Pleated covers keep scale and water off the two guide rails on the front of our gantry beam. What's missing is the piece that holds a cover's outer end.

That end is a plain cuff, 25 mm long, with tape on its outside so that it can be peeled off for service. Seen along the rail it is a channel 116 mm wide, centred on the rail's line, whose outer face stands 79 mm off the beam. The folds pull on it along the rail with perhaps 50 N.

The beam's face ends close to the rail's line on one side: 60 mm below the lower rail's and 63 mm above the upper rail's. On the other it is bare for 250 mm. Nothing passes in front at this spot. Both rails need one at each end, and one shape should serve all four places: twenty a year.

Only 2 mm of beam is left beside the cuff on the short side at the lower rail, and 5 mm at the upper, so the frame can stand on one leg only. It becomes a hook: a foot on the bare side, an upright along the cuff's flank, and a 20 mm deep bar across its outer face at 79 mm. The tape gets the full 116 mm width and one flank to stick to.

It is laser-cut from 12 mm S355 and welded to the beam. The plate stands across the rail, so its thickness sits within the 25 mm cuff. The foot is 110 mm long, which gives a long weld; at its root the 50 N pull makes only 50 x 89 / 2,640 = 1.7 MPa.

The outer corner slopes from bar to foot, and the bar's corners are rounded. Turned half round, the same piece fits the other rail. It is painted after welding.

The part in build123d (millimetres):

```python
"""Bellows frame."""

from functools import cache
from build123d import *

SKIM = 3
BED = 15
WEB = 12
BLOCK = (140, 86, 70)
BELLOWS_HEIGHT = 116
BED_SEAT = BED - SKIM
RIDE = BLOCK[2] - SKIM


def outline(*points):
    """A polygon; a third number rounds that corner."""
    area = sum(a[0] * b[1] - a[1] * b[0] for a, b in zip(points, points[1:] + points[:1]))
    with BuildSketch() as sketch:
        Polygon(*[p[:2] for p in (points if area > 0 else points[::-1])], align=None)
        for p in points:
            if len(p) > 2:
                fillet(sketch.vertices().sort_by_distance((*p[:2], 0))[0], p[2])
    return sketch.sketch


def prism(sketch, z0, z1, on=Plane.XY, mode=Mode.ADD, taper=0):
    """An extrusion from z0 to z1; with taper it narrows toward z1."""
    if z1 < z0:
        on, sketch, z0, z1 = Plane(on.origin, on.x_dir, -on.z_dir), sketch.mirror(Plane.XZ), -z0, -z1
    faces = [f if f.normal_at().Z > 0 else -f for f in sketch.faces()]
    add(on.offset(z0).location * extrude(faces, z1 - z0, dir=(0, 0, 1), taper=taper, mode=Mode.PRIVATE), mode=mode)


@cache
def make_bellows_frame():
    inner, top = BELLOWS_HEIGHT / 2, BED_SEAT + RIDE
    with BuildPart() as part:
        prism(outline((-inner, top), (inner, top), (inner, 0), (inner + 110, 0), (inner + 110, 15), (inner + 30, top + 20, 10), (-inner, top + 20, 5)), 0, WEB)
    return part.part


result = make_bellows_frame()
```
